- The drain fitting under a spray drone's tank. It holds the suction strainer and takes a screw cover with the hose.
- The tank is rotationally moulded HDPE with a 3 mm wall. At the outlet it has a 30 mm hole in the middle of a flat 48 mm square.
- Datum: that flat; everything else hangs below. All height costs ground clearance: 25 mm at most.
- Strainer: pushed in from below; flange 27 mm across and 3 mm thick, basket 23 mm across, reaching up into the tank.
- Cover: female thread M36 x 2, 14 mm long in a bore 16 mm deep, with a gasket 33 mm across on its floor that closes to 3.2 mm.
- The joint to the tank must never leak; the cover comes off daily for cleaning.
- Pesticide, washing, 10 kg of sloshing liquid.
- 600 a year.

A joint that never leaks, on an HDPE tank, means a weld and so the same plastic. I turn the boss from HDPE rod and spin-weld it on. A 44 mm flange, 4 mm thick, just fits the 48 mm flat, and a 29.7 mm pilot centres it in the hole while it spins.

Below the flange the boss is 16 mm long, 20 mm in all, to save ground clearance. The M36 x 2 thread is cut, not moulded, so it is clean enough for daily use. The lowest 2.5 mm is plain and 33 mm across: it passes inside the cover's thread and meets the gasket before that thread runs out. With the gasket closed, the cover still stands 3.2 mm clear of the flange.

The 24 mm bore lets the 23 mm basket through. At its mouth a recess, 27.3 mm across and 3 mm deep, takes the strainer's flange flush, so the gasket holds the strainer in place as it seals.

CAD program (build123d, mm):

```python
"""Outlet boss. Spin-welded under the tank; z = 0 is its lower end, and the tank's flat lies at z = 20"""

from build123d import *

TANK_WALL = 3
OUTLET_HOLE = 30
OUTLET_BORE = 24
OUTLET_THREAD = 36
OUTLET_H = 20
FILTER_D = 27
FILTER_FLANGE = 3
ADD = Mode.ADD


def outline(points, plane=Plane.XY, r=0):
    with BuildSketch(plane) as sketch:
        Polygon(*points, align=None)
        if r:
            fillet(sketch.vertices(), r)
    return sketch.sketch


def spin(profile, axis=Axis.Z, mode=ADD):
    """Revolves (diameter, distance along the axis) pairs about Z, X or Y."""
    plane = Plane.XZ if axis == Axis.Z else Plane.YX if axis == Axis.X else Plane.XY
    revolve(outline([(d / 2, h) for d, h in profile], plane), axis, mode=mode)


OUTLET_NOSE = 2.5  # plain, so that the gasket stops the cover before its thread runs out
OUTLET_OUTSIDE = [(OUTLET_THREAD - 3, 0), (OUTLET_THREAD - 3, OUTLET_NOSE), (OUTLET_THREAD, OUTLET_NOSE + 0.6), (OUTLET_THREAD, OUTLET_H - 8), (OUTLET_THREAD - 3, OUTLET_H - 8), (OUTLET_THREAD - 3, OUTLET_H - 4), (44, OUTLET_H - 4), (44, OUTLET_H)]
OUTLET_PILOT, FILTER_SEAT = OUTLET_HOLE - 0.3, [(FILTER_D + 0.3, 0), (FILTER_D + 0.3, FILTER_FLANGE)]

with BuildPart() as boss:
    spin([(OUTLET_BORE, FILTER_FLANGE), *reversed(FILTER_SEAT), *OUTLET_OUTSIDE, (OUTLET_PILOT, OUTLET_H), (OUTLET_PILOT, OUTLET_H + TANK_WALL), (OUTLET_BORE, OUTLET_H + TANK_WALL)])

result = boss.part
```
